- Front half of the side wall of a round floor-cleaning robot. It moves when touched, so that switches can sense the touch.
- Datum: the body's centre, floor at z = 0. It continues a rear wall of radius 163.5 at z = 20, leaning in 0.04 mm per mm of height, with a rim near z = 81.5.
- Behind it stands a fixed wall of radius 146. A fixed ledge reaches radius 152.7 with its top at z = 73.4. Above them lies a fixed disc of radius 150, its edge from z = 78.5 to 80.5.
- The fixed rear shell starts 17 mm behind the centre at the rim.
- A retainer below holds it down, with seats at z = 24 on radius 156.
- It travels 4 mm back and 2.5 mm sideways. Fixed ribs then stop it.
- An infrared receiver behind the nose needs a view 45 mm wide between z = 45 and 61.
- Impact: 3.15 kg at 0.31 m/s. Indoor use, 60,000 a year.

The impact is 0.5 × 3.15 × 0.31² = 0.15 J, repeated for years, so I choose PC-ABS for toughness and injection mould it with a 2 mm wall.

The wall follows the body's lean and turns over into a rim whose lip slopes inward to radius 150.6. The lip hangs 0.2 mm above the fixed ledge, so it covers the gap. After 4 mm of travel it still clears the fixed wall, and its slope passes under the disc's edge with 0.2 mm to spare. The ends stop 8 mm behind the centre, which leaves 9 mm to the shell at the rim.

Eight screw bosses stand on radius 156, at 13.8°, 36.3°, 68° and 89° to each side of the nose. A 1.6 mm rib ties each to the wall, and a gusset 6 mm wide sits under the rim above it. Since lip and bosses face each other, a comb-shaped slide must form the bosses' tops.

The receiver looks through a 50 × 20 mm opening with rounded corners; a slide forms that too.

The model, in build123d:

```python
"""Bumper."""

import math
from build123d import *

WALL = 2
DRAFT, FINE = 1, 0.6  # degrees: usual, and on tall walls
PILOT = 1.7
BOSS = 4.8
BODY_R, SKIRT_Z, LEAN = 163.5, 20, 0.04  # the side wall leans in by LEAN a millimetre
RIM_APEX, RIM_ROUND, LIP_R, LIP_Z = (160.9, 84.8), 2.6, 150.6, 73.6
BUMPER_END = 8
SLANT = 0.4
BUMPER_SCREW_R, BUMPER_BEARINGS = 156, [180 + s * a for a in (13.8, 36.3, 68, 89) for s in (-1, 1)]
RETAINER_PAD_Z = 24
BUMPER_BOSS_Z = 33
WINDOW_Y, WINDOW_Z = 25, (43, 63)


def polar(radius, bearing, centre=(0, 0)):
    return centre[0] + radius * math.cos(math.radians(bearing)), centre[1] + radius * math.sin(math.radians(bearing))


def wall_r(z):
    return BODY_R - LEAN * (z - SKIRT_Z)


def outline(*corners):
    """A flat face through corners (x, y) or (x, y, radius)."""
    face = Face(Wire.make_polygon([c[:2] for c in corners]))
    for c in corners:
        if len(c) > 2 and c[2]:
            face = face.fillet_2d(c[2], [face.vertices().sort_by_distance((*c[:2], 0))[0]])
    return face if face.normal_at().Z > 0 else -face


def prism(face, z0, z1, draft=DRAFT):
    """The face at z0, extruded to z1; it narrows on the way by the draft."""
    solid = Solid.extrude(face.moved(Pos(0, 0, z0)), (0, 0, z1 - z0))
    sides = [f for f in solid.faces() if abs(f.normal_at().Z) < 0.5]
    return solid.draft(sides, Plane((0, 0, z0), z_dir=(0, 0, z1 - z0)), draft) if draft else solid


def pad(x0, x1, y0, y1, z0, z1, r=0, draft=DRAFT):
    return prism(outline((x0, y0, r), (x1, y0, r), (x1, y1, r), (x0, y1, r)), z0, z1, draft)


def post(at, d, z0, z1, draft=DRAFT):
    plane, high = Plane((*at, z0), z_dir=(0, 0, z1 - z0)), abs(z1 - z0)
    return Solid.make_cone(d / 2, d / 2 - high * math.tan(math.radians(draft)), high, plane) if draft else Solid.make_cylinder(d / 2, high, plane)


def turned(*profile, at=(0, 0), start=0, arc=360):
    """A profile of (r, z) or (r, z, radius) revolved about an upright axis."""
    return Solid.revolve(Plane.XZ * outline(*profile), arc, Axis.Z).moved(Pos(*at) * Rot(0, 0, start))


def seat(at, z0, z1, d, draft=0):
    """A bore from z0, with its lead-in."""
    return turned((0, z0), (d / 2 + 0.3, z0), (d / 2, z0 + math.copysign(0.5, z1 - z0)), (d / 2 - abs(z1 - z0) * math.tan(math.radians(draft)), z1),
                  (0, z1), at=at)


def pilot(at, z0, z1, d=PILOT):
    """The hole in which a screw forms its thread."""
    return seat(at, z0, z1, d + 0.06, FINE)


def along_x(solid):
    """Lays a feature that is drawn in (y, z, x) along x."""
    return Plane.YZ * solid


def both(*solids):
    """Features of the right side, with their twins on the left."""
    return [*solids, *(s.mirror(Plane.XZ) for s in solids)]


def join(*solids):
    add(list(solids))


def cut(*solids):
    add(list(solids), mode=Mode.SUBTRACT)


def keep(solid):
    add(solid, mode=Mode.INTERSECT)


def gap_x(x, y):
    """The slanted gap between bumper and shell: its x at y, for x at the rim."""
    return x - (BODY_R - abs(y)) * SLANT


def beside_gap(x, way, z0=15, z1=90, draft=FINE):
    """All that lies behind (way 1) or ahead (way -1) of that side of the gap."""
    return prism(outline((gap_x(x, 130), -130), (gap_x(x, 200), -200), (way * 200, -200), (way * 200, 200), (gap_x(x, 200), 200),
                         (gap_x(x, 130), 130)), z0, z1, draft)


BUMPER_SCREWS = [polar(BUMPER_SCREW_R, a) for a in BUMPER_BEARINGS]


def rim_profile(inset, inner_r):
    """The side wall and its lip, outside (inset 0) or inside (inset WALL), down to where the lip reaches inner_r."""
    (apex_r, apex_z), slope = RIM_APEX, 0.95
    corner = (apex_r - 0.9 * inset, apex_z - 2.2 * inset, RIM_ROUND - inset)
    return [(BODY_R - inset, SKIRT_Z), corner, (inner_r, corner[1] - slope * (corner[0] - inner_r))]


def window_opening(grow=0, draft=-DRAFT):
    return along_x(pad(-WINDOW_Y - grow, WINDOW_Y + grow, WINDOW_Z[0] - grow, WINDOW_Z[1] + grow, -150, -170, 6 + grow, draft))


def bumper_boss():
    """A screw boss on +x, tied to the wall, and the gusset under the rim above it.."""
    gusset = pad(LIP_R + 0.6, 160.4, -3, 3, 82, LIP_Z) & turned(*rim_profile(1, LIP_R + 0.6), (LIP_R + 0.6, SKIRT_Z), start=180)
    return [post((BUMPER_SCREW_R, 0), BOSS, BUMPER_BOSS_Z, RETAINER_PAD_Z, FINE),
            pad(BUMPER_SCREW_R + 1.5, wall_r(BUMPER_BOSS_Z) - 1, -0.8, 0.8, BUMPER_BOSS_Z, RETAINER_PAD_Z), gusset]


with BuildPart() as bumper:
    add(turned(*rim_profile(0, LIP_R), (LIP_R, LIP_Z), *rim_profile(WALL, 151.95)[:1:-1], *rim_profile(WALL, 0)[1::-1], start=80, arc=200))
    keep(beside_gap(BUMPER_END, -1, SKIRT_Z))
    join(*[Rot(0, 0, a) * feature for feature in bumper_boss() for a in BUMPER_BEARINGS])
    cut(*[pilot(at, RETAINER_PAD_Z, BUMPER_BOSS_Z - 1.4) for at in BUMPER_SCREWS], window_opening())
    relief = outline((150, BUMPER_BOSS_Z), (wall_r(BUMPER_BOSS_Z) - WALL - 0.05, BUMPER_BOSS_Z),
                     (wall_r(LIP_Z) - WALL - 0.05, LIP_Z), (150, LIP_Z))
    cut(*both(Solid.extrude(Plane.YZ.offset(-9) * relief, (20, 0.3, 0))))  # frees the ends from the mould

result = bumper.part
```
